In a fingertip device, three of these each join a ball joint on a motor's crank to a hinge on a platform under the finger's pad; with 20 devices a year that makes 60. From the hinge's axis the ball's centre is 28.7 mm away, 7.7 to 10 mm outboard and the rest upward, and on one of the three the flank of a finger up to 18 mm wide bulges across the straight line between them. The ball joint's shank ends 13.1 mm short of the ball and takes an M2 stud, of which 5 mm is left for this part. The hinge is a steel journal 2.97 mm across and 3.5 mm long, between a 5 mm flange and a screw head 4 mm across and 1.2 mm high; it turns about 5° under 4.5 N along the line from ball to hinge. When the device shears the skin, the ball also takes up to 1.8 N sideways, along the hinge's axis.

The finger blocks the straight way, so the link is an L: 8.7 mm outward from the hinge, then 14.3 mm up to the shank. The ball lands at √(8.7² + 27.4²) = 28.7 mm.

I print it in PLA, flat on its side, so that the layers run round the elbow and do not split across it. The section is 3.9 mm square. The elbow lies 8.3 mm off the line of force, so 4.5 N bends it with 37 N mm, about 4 MPa. The 1.8 N sideways at the ball bends it the other way with 1.8 × 27.4 = 49 N mm, another 5 MPa, and twists the short leg to about 4 MPa. Even if both loads peaked together, the 9 MPa at the section's corner would be far below the 50 MPa or so at which PLA breaks.

A printed hole is too rough for a hinge. The 7.1 mm boss is therefore reamed to 3.0 mm, and a 5 mm seat for the screw's head is faced to leave 3.3 mm of link. On a 3.5 mm journal that gives 0.2 mm of end play, and the head cannot clamp the link. The stud screws into a drilled 1.7 mm pilot, 6 mm deep.

The part in CadQuery (millimetres):

```python
"""Link, lying as printed: origin on the hinge's axis at mid-thickness, that axis along Z, outboard +X, up +Y."""

import cadquery as cq

M2_PILOT, LEAD_IN = 1.7, 0.2  # in plastic, where the screw forms its own thread
STUD_HOLE = 6.0
LINK_W, LINK_T, LINK_SHORT, LINK_LONG = 3.9, 3.9, 8.7, 14.3
LINK_BOSS, ELBOW_OUT, ELBOW_IN, BOSS_BLEND, EDGE = 7.1, 3.0, 1.0, 3.0, 0.3
HEAD_SEAT_D, HEAD_SEAT_H = 5.0, 0.6  # sinks the hinge screw's head; its floor is machined, measured from the link's other face
PIVOT_D = 3.0

half = LINK_W / 2
base = cq.Workplane("XY", origin=(0, 0, -LINK_T / 2))
boss = base.circle(LINK_BOSS / 2).extrude(LINK_T)
link = (
    base.polyline([(0, -half), (LINK_SHORT + half, -half), (LINK_SHORT + half, LINK_LONG),
                   (LINK_SHORT - half, LINK_LONG), (LINK_SHORT - half, half), (0, half)])
    .close()
    .extrude(LINK_T)
    .union(boss)
)
link = link.edges("|Z").filter(lambda e: 0 < e.Center().x < LINK_BOSS / 2).fillet(BOSS_BLEND)
link = (
    link.edges("|Z")
    .edges(cq.selectors.NearestToPointSelector((LINK_SHORT + half, -half, 0)))
    .fillet(ELBOW_OUT)
)
link = (
    link.edges("|Z")
    .edges(cq.selectors.NearestToPointSelector((LINK_SHORT - half, half, 0)))
    .fillet(ELBOW_IN)
)
link = link.faces("|Z").edges().chamfer(EDGE)

# bore for the hinge's journal, with a lead-in on the flange's side
link = (
    link.copyWorkplane(cq.Workplane("XY", origin=(0, 0, LINK_T / 2)))
    .cboreHole(PIVOT_D, HEAD_SEAT_D, HEAD_SEAT_H)
)
link = (
    link.faces("<Z")
    .edges(cq.selectors.NearestToPointSelector((0, 0, -LINK_T / 2)))
    .chamfer(LEAD_IN)
)

# pilot for the socket's stud
link = (
    link.copyWorkplane(cq.Workplane("ZX", origin=(LINK_SHORT, LINK_LONG, 0)))
    .cskHole(M2_PILOT, M2_PILOT + 2 * LEAD_IN, 90, depth=STUD_HOLE)
)

result = link
```
